On top of a splash-proof motor, a sheet-steel electrical box is screwed to a flat aluminium deck. The joint between them needs a seal.

Datum: the deck's centre-line (x = 0) and its front end (y = 0).

- The deck is 76 mm wide. The box's floor lies over it from y = 0 to 100 mm.
- Seven loose spacers, 8 mm across and 2 mm high, set the gap. They stand at x = ±30, y = 10 and 70; at x = ±9, y = 47; and at x = 16, y = 88.
- The deck's threaded holes at x = ±30 are open to the air below. Their screws come down from inside the box, through the spacers, and have a locking patch on the thread.
- Motor leads pass up through a 22 mm hole in the deck at x = -12, y = 16. A grommet rim, 21 mm across, fills the gap's height there.
- Dust and splashed water must stay out of the box and the lead hole. The deck runs warm.
- The seal is laid in place by hand, once.
- Make 50,000 a year.

The gap is held at 2 mm, so the seal's own thickness sets its squeeze. A 3 mm sheet is pressed by (3 − 2) / 3, one third. I choose closed-cell EPDM foam, which yields under a thin steel floor and does not soak up water.

I use a full sheet of 75 × 96 mm, not a narrow frame round the edge. The four outer screw holes are open below, so water could creep up their threads into the space inside a frame. The sheet closes round every spacer. It can't stop water that rises inside a spacer, along the screw and through the box's floor. The locking patch on the four outer screws has to plug that way, so it must go all round the thread.

The seven 8 mm holes match the loose spacers and keep them in place while the box is set down. The 22 mm lead hole clears the grommet's rim by 0.5 mm all round. The narrowest web, between the outer spacers and the long edges, is 37.5 − 34 = 3.5 mm. That is wider than the foam is thick, so it can be handled without tearing easily.

Everything is one flat outline, cut in a single stroke on a steel-rule die.

CAD program (build123d, mm):

```python
"""Box gasket."""

from build123d import *

DECK_W = 76
FLOOR_SCREWS = [(x, y) for x in (-30, 30) for y in (10, 70)]
LEAD_X, LEAD_Y, LEAD_HOLE, EARTH_AT = -12, 16, 22, (16, 88)
BOX_GASKET_T = 3
GASKET_L = 94
SPACER_D = 8
BLOCK_Y = 47
STUD_PITCH = 18
BLOCK_SCREWS = [(x, BLOCK_Y) for x in (-STUD_PITCH / 2, STUD_PITCH / 2)]
DECK_SCREWS = [*FLOOR_SCREWS, *BLOCK_SCREWS, EARTH_AT]


def box_gasket_flat():
    with BuildSketch() as flat:
        with Locations((0, GASKET_L / 2 + 2)):
            RectangleRounded(DECK_W - 1, GASKET_L + 2, 3)
        with Locations(*DECK_SCREWS):
            Circle(SPACER_D / 2, mode=Mode.SUBTRACT)
        with Locations((LEAD_X, LEAD_Y)):
            Circle(LEAD_HOLE / 2, mode=Mode.SUBTRACT)
    return flat.sketch


with BuildPart() as gasket:
    extrude(box_gasket_flat(), BOX_GASKET_T / 2, both=True)

result = gasket.part
```
